Provide the hand grip for the moving handle of crimping pliers. Measure from the handle's front hinge pin: x toward the end, y toward the other handle.

- The steel is two plates, 11.2 mm over their outer faces. Their tang spans y = 1.9 to 13.5 at x = 39 and y = 3.6 to 12.6 at x = 130, where it ends. Ahead of x = 39 the plates widen, to y = −2.8 to 22.3 at x = 21 and down to y = −8 at x = 10.
- Rivet heads 4.5 mm across stand 0.7 mm proud at (30.8, 9.6), (59, 7.5) and (80, 7.5), and stud heads 3 mm across stand as proud at (29.6, 4.5) and (50.4, 5.4).
- Hinge pins at (0, 0) and (9.5, 14.1) are 14.6 mm long; their ends must be covered.
- The back plate has an eye of 5 × 3 mm at (124, 8).
- A 6 mm wide link and a release tab move between the plates and must stay free on the side facing the other handle.
- A bare hand squeezes with up to 350 N and must not slide onto the jaws.
- Workshop oil and grease; 20,000 a year; fitted to the finished handle, without loose fasteners.

The grip is a long sleeve that must shrug off oil and flex over a catch, so I injection mould it in polypropylene. A side core forms the bore and withdraws toward the front, which is why the bore tapers with the tang.

The grip pushes on from the end until a barb, 2.4 mm wide and 1.2 mm high, drops into the eye of the back plate. A window behind the barb lets the mould form it. Two ribs 1.6 mm wide press lightly on the plates behind the rear rivet and steady the tang.

Two cheeks run forward over the hinge pins. Inside they clear the pin ends by 0.4 to 0.5 mm, and about 2.2 mm of wall remains outside. The side facing the other handle is open at the front for link and tab, and continues as an 8 mm slot to x = 100, which also steadies the core.

Outside, the section swells at the palm, and a guard flares out ahead of the forefinger. The faces have 1.5° of draft.

The part in CadQuery (millimetres):

```python
"""Moving grip.

The origin is on the guard's front, 12 mm behind the handle's front hinge pin and 16 mm nearer the other handle.
x (u) runs toward the end, y (v) away from the other handle, z toward the back plate.
"""

from math import cos, pi, radians, sin, tan
import cadquery as cq


def faired(rows):
    """The rows of a loft with every corner between them cut."""
    return [[a + (b - a) * t for a, b in zip(*pair)] for pair in zip(rows, rows[1:]) for t in (0.25, 0.75)]


PLATE_T = 2.5
GAP = 6.2
FACE = GAP / 2 + PLATE_T
GRIP_TIGHT = 0.04  # a side: a push fit, which only steadies the grip
PIN_L = 14.6
EDGE_R = 0.4
GUARD_T, FLARE_L, CHEEK_HALF, CORNER_R, DRAFT, CORE_TAPER = 3.5, 30, 10, 3, 1.5, 0.01
GRIP_ROWS = faired(faired([  # u, v from, v to, half thickness, radius of the back
    (GUARD_T - 1, 0, 36.5, 10.5, 4), (GUARD_T + 2, 0, 28.5, 10.5, 5.5), (13, 0, 20.5, 10, 7.5), (24, 0, 17.5, 9.5, 8.5), (45, 0, 19, 10, 9.5),
    (80, 0, 19, 11.5, 11), (110, 0, 17, 11, 10.5), (127, 0, 14.5, 9, 8.5), (132.5, 0.5, 12, 6.5, 6), (134, 5, 7, 1, 0.5)]))
BORE_ROWS = [  # u, v from, v to, half height, chamfer
    (-30, 1.8, 14.7, 7.9, 1.7), (20, 2.4, 14.1, 7.4, 1.6), (88, 3.1, 13.4, 6.8, 1.1), (118, 3.4, 12.4, 6.5, 0.9), (130, 3.8, 8.5, 4, 0.9)]
SLOT_END, SLOT_W, MARK_AT, MARK_D, MARK_DEPTH = 88.5, 8, 122, 10, 0.4
RIB_FROM, RIB_V, RIB_W, RAMP_L = 72, 8, 1.6, 3
PIN_ROOM = [(9.5, 15.5, 3), (2, 27, 2), (-4, 27.2, 1), (-5, 35, 0), (BORE_ROWS[0][0], 36, 0)]  # for the pins' ends; a ledge stays at each cheek's root
CATCH_U, CATCH_L, CATCH_W, CATCH_H, CATCH_PLAY = 112, 4.4, 2.4, 1.2, 0.3  # a barb in the back flank drops into an eye in the tang
MOVING_GRIP = {"flare": (-1, -1.5), "throat": 28, "back": 1,
               "cheek": [(1, -0.5, 0), (1, 31.4, 0), (-26, 22, 9.5), (-11, -0.2, 4)]}
MID = max(row[3] for row in GRIP_ROWS)


def outline(corners, plane="XY", origin=(0, 0, 0)):
    """The closed outline through these corners, each given as x, y and radius."""
    shape = cq.Workplane(plane, origin=origin)
    points = [cq.Vector(x, y) for x, y, _ in corners]
    for i, point in enumerate(points):
        radius = corners[i][2]
        before = (points[i - 1] - point).normalized()
        after = (points[(i + 1) % len(points)] - point).normalized()
        half_angle = before.getAngle(after) / 2
        reach = radius / tan(half_angle)
        start = point + before * reach
        shape = shape.lineTo(start.x, start.y) if i else shape.moveTo(start.x, start.y)
        if radius:
            middle = point + (before + after).normalized() * (radius / sin(half_angle) - radius)
            shape = shape.threePointArc(middle, point + after * reach)
    return shape.close()


def both_sides(corners, plane, origin=(0, 0, 0)):
    """The outline through these corners and their images below the middle plane."""
    return outline(corners + [(a, -z, r) for a, z, r in reversed(corners) if z], plane, origin)


def grip_body(grip):
    """The grip's outside: two cheeks, the guard, the sleeve and the window in its back flank."""
    sections = []
    for u, v0, v1, half, back_r in GRIP_ROWS:
        fade, lean = (1 + cos(pi * min(u / FLARE_L, 1))) / 2, half * tan(radians(DRAFT))
        inner, back = v0 + grip["flare"][0] * fade, v1 + grip["flare"][1] * fade
        sections.append(both_sides(
            [(inner, 0, 0), (inner + lean, half, min(CORNER_R, back_r)), (back - lean, half, back_r), (back, 0, 0)],
            "YZ", (u, 0, 0)))
    cheek = (
        outline(grip["cheek"])
        .extrude(CHEEK_HALF, taper=DRAFT)
        .faces(">Z").edges("not >X").fillet(CORNER_R)
    )
    cheeks = cheek.union(cheek.mirror("XY"))

    barb, stop = CATCH_U + CATCH_L / 2, BORE_ROWS[3][0] + CATCH_PLAY
    length, width, spread = stop - barb, CATCH_W + 1, 2 * MID * tan(radians(DRAFT))
    window = (  # behind the barb
        cq.Workplane("XY", origin=((barb + stop) / 2, RIB_V, grip["back"] * (FACE - CATCH_H - CATCH_PLAY)))
        .rect(length, width)
        .workplane(offset=grip["back"] * MID)
        .rect(length + spread, width + spread)
        .loft(ruled=True)
    )
    return (
        sections[0].extrude(-GRIP_ROWS[0][0])
        .faces("<X").edges().fillet(EDGE_R)
        .union(cq.Workplane(obj=cq.Solid.makeLoft([section.val() for section in sections])))
        .union(cheeks)
        .cut(window)
    )


def opening(corners, half):
    """A gap of that outline, half so high at its rear end and drafted toward the front."""
    front, rear = BORE_ROWS[0][0], max(corner[0] for corner in corners)
    height = both_sides([(front, half + (rear - front) * CORE_TAPER, 0), (rear, half, 0.6)], "XZ").extrude(40, both=True)
    return outline([(front, -6, 0), (rear, -4, 0), *corners]).extrude(MID, both=True).intersect(height)


def grip_core(grip):
    """The room for the steel, which tapers toward the grip's end."""
    front, throat, end = BORE_ROWS[0][0], grip["throat"], BORE_ROWS[-1][0]
    sections = [
        both_sides([(v0, half, 1), (v1 - bevel, half, 1), (v1, half - bevel, 0)], "YZ", (u, 0, 0)).val()
        for u, v0, v1, half, bevel in BORE_ROWS
    ]
    core = (
        cq.Workplane(obj=cq.Solid.makeLoft(sections, True))
        .union(opening([(SLOT_END, 6, 0), (front, 6, 0)], SLOT_W / 2))
        .union(opening([(throat, 12, 0), (20, 14.4, 0), (9.5, 19.3, 10), (2, 29, 2), (0, 29.2, 0), (0, 36, 0), (front, 37, 0)], FACE + 0.2))
        .union(opening(PIN_ROOM, PIN_L / 2 + 0.3))
    )
    ribs = [(side, RIB_W, RIB_FROM, FACE - GRIP_TIGHT) for side in (1, -1)]  # they steady the tangs behind the rear rivet
    barb = (grip["back"], CATCH_W, CATCH_U - CATCH_L / 2, FACE - CATCH_H)  # beyond its window it runs on as the tang's stop
    for side, width, foot, crest in [*ribs, barb]:
        profile = [(foot - RAMP_L, crest + 2 * CATCH_H), (foot + RAMP_L, crest), (end, crest), (end, MID)]
        core = core.cut(
            cq.Workplane("XZ", origin=(0, RIB_V, 0))
            .polyline([(u, side * z) for u, z in profile])
            .close()
            .extrude(width / 2, both=True)
        )
    return core


def grip_mark():
    """The pin that leaves a shallow round on the inner face."""
    return cq.Workplane("XZ", origin=(MARK_AT, MARK_DEPTH, 0)).circle(MARK_D / 2).extrude(35)


grip = MOVING_GRIP

result = grip_body(grip).cut(grip_core(grip)).cut(grip_mark())
```
